In a powered ankle joint, this axle joins a lever to a fork and turns an optical encoder's disc. Twenty are needed a year.

Distances run from the outer face of the outer bearing's inner ring, outward positive.
- Inward lies an 18 mm stack, all bored 8 mm: a 6 mm bearing, the lever's 6 mm bush and another 6 mm bearing. The inner rings are 11.5 mm across; the shields start at 12 mm.
- The axle must clamp this stack, together with a loose disc at the inner end, 1.5 mm thick with a 4.5 mm hole.
- The encoder's base starts at +2 mm and has a 5 mm hole. Its disc has a 4.04 mm bore from +3.8 to +8.3 mm and is bonded on. The cover's inside is at +9.8 mm.
- Load: up to 0.9 kN on either bearing, 6 mm from the lever's middle.
- Indoors, near sweat.

The clamp and the encoder both have to be served from one piece, so the axle has a head with a stub on it. It is turned from 303 stainless, which cuts freely and resists sweat.

- The shank is 7.99 mm across, a sliding fit in the 8 mm bores. It is 17.7 mm long, shorter than the stack, so the loose disc presses on the bearing ring and not on the axle's end.
- The head is 11 mm across and bears on the inner ring without reaching the shield. At 1.5 mm thick it stays 0.5 mm below the encoder.
- The 4 mm stub ends at +9 mm: past the disc's hub, and 0.8 mm short of the cover.
- The inner end is tapped M4, 10 mm deep, for the screw that draws the stack together.

Bending is 900 N × 6 mm = 5.4 N·m. On the bored section, 47 mm³, that makes 115 MPa.

The model, in CadQuery:

```python
"""Encoder axle."""

import cadquery as cq

EYE_IN = 63
EYE_T = 5
EYE_OUT = EYE_IN + EYE_T
EYE_BOSS = 0.5
CHEEK_T = 4.5
FORK_IN, FORK_OUT = EYE_IN - EYE_BOSS - CHEEK_T, EYE_OUT + EYE_BOSS + CHEEK_T
FORK_W = FORK_OUT - FORK_IN
AXLE_D, AXLE_PLAY, AXLE_HEAD_D, AXLE_HEAD_T, AXLE_THREAD_L = 8, 0.01, 11, 1.5, 10
BEARING_FLANGE_T = 1.5
AXLE_GRIP = FORK_W + 2 * BEARING_FLANGE_T
AXLE_L = AXLE_GRIP - 0.3  # short of the stack, so that the retainer clamps it
STUB_D, STUB_L = 4, 7.5  # carries the encoder's disc


def turned(*points):
    """A solid of revolution about z from its (radius, z) outline."""
    return cq.Workplane("XZ").polyline(points).close().revolve(360, (0, 0, 0), (0, 1, 0))


r, head = (AXLE_D - AXLE_PLAY) / 2, AXLE_HEAD_D / 2
top = [(STUB_D / 2, AXLE_HEAD_T), (STUB_D / 2, AXLE_HEAD_T + STUB_L - 0.3), (STUB_D / 2 - 0.3, AXLE_HEAD_T + STUB_L)]

result = turned(
    (0, AXLE_THREAD_L - AXLE_L),
    (2, AXLE_THREAD_L - AXLE_L),
    (2, -AXLE_L),
    (r - 0.4, -AXLE_L),
    (r, 0.4 - AXLE_L),
    (r, 0),
    (head, 0),
    (head, AXLE_HEAD_T - 0.3),
    (head - 0.3, AXLE_HEAD_T),
    *top,
    (0, AXLE_HEAD_T + STUB_L),
)
```
